- The fixed axle of a mower's front caster wheel.
- Measured from the middle of the wheel, along the axle:
  - Fork: two legs with 8.15 mm holes, outer faces 23.4 mm to each side.
  - Wheel: two ball bearings of 8 mm bore, centred 13.5 mm to each side, with spacers of 8.1 mm bore between and beside them.
- It is pushed through from one side once the wheel is in the fork, and must come out again for service. A DIN 6799 clip for a 7 mm groove, 0.9 mm thick, is in stock.
- Load: at worst the whole mower, 103 N, on one wheel.
- Wet grass, soil and fertiliser.
- 200,000 a year.

Bearing bore, not strength, sets the diameter. With 52 N at each bearing and 8 mm of lever to the fork's leg, the bending stress in an 8 mm pin is under 10 MPa.

So the pin is 7.96 mm thick, which slides through the bearings by hand. A head of 12 mm, 2.4 mm thick, stops it at one leg, and the clip holds it at the other. Head and groove lie 23.5 mm from the middle, which leaves 0.1 mm at each leg, so the fork isn't pinched. The groove is 0.95 mm wide for the 0.9 mm clip, and a tapered tip leads the pin through the spacers.

Stainless 304 stands up to wet soil and fertiliser. A plain shank with one head is the natural shape for cold heading, in one blow and almost without waste; the groove is then rolled. Turning would cut a third of the diameter away along the whole shank.

CAD program (build123d, mm):

```python
"""Caster pin."""

import math
from build123d import *

FORK_GAP = 20.2
FORK_LEG = 3.1
TOP = Plane.XY
SIDE = Plane.XZ  # u is x, v is z, and the height runs toward -y


def box(u0, u1, v0, v1, radius=0):
    return [(u0, v0, radius), (u1, v0, radius), (u1, v1, radius), (u0, v1, radius)]


def loop(corners, plane=TOP, height=0):
    points = [plane.from_local_coords((c[0], c[1], height)) for c in corners]
    turns = []
    for k, point in enumerate(points):
        radius = corners[k][2] if len(corners[k]) > 2 else 0
        a, b = (points[k - 1] - point).normalized(), (points[(k + 1) % len(points)] - point).normalized()
        half = math.radians(a.get_angle(b)) / 2
        back, crown = radius / math.tan(half), radius / math.sin(half) - radius
        turns.append((point + a * back, point + (a + b).normalized() * crown, point + b * back) if radius else (point,))
    edges = []
    for turn, following in zip(turns, turns[1:] + turns[:1]):
        if len(turn) == 3:
            edges.append(Edge.make_three_point_arc(*turn))
        if (turn[-1] - following[0]).length > 1e-6:
            edges.append(Edge.make_line(turn[-1], following[0]))
    return Wire(edges)


def turned(profile):
    """A profile of (r, z) corners, revolved about z."""
    return Solid.revolve(Face(loop(profile, SIDE)), 360, Axis.Z)


def cut(*tools):
    add(list(tools), mode=Mode.SUBTRACT)


PIN_GRIP = FORK_GAP + FORK_LEG + 0.2
CASTER_PIN = [(0, -PIN_GRIP - 2.4), (5.6, -PIN_GRIP - 2.4), (6, -PIN_GRIP - 2), (6, -PIN_GRIP), (3.98, -PIN_GRIP), (3.98, PIN_GRIP + 2.6), (3.5, PIN_GRIP + 3.4), (0, PIN_GRIP + 3.4)]

with BuildPart() as pin:
    add(turned(CASTER_PIN))
    cut(turned(box(3.5, 5, PIN_GRIP, PIN_GRIP + 0.95)))

result = pin.part
```
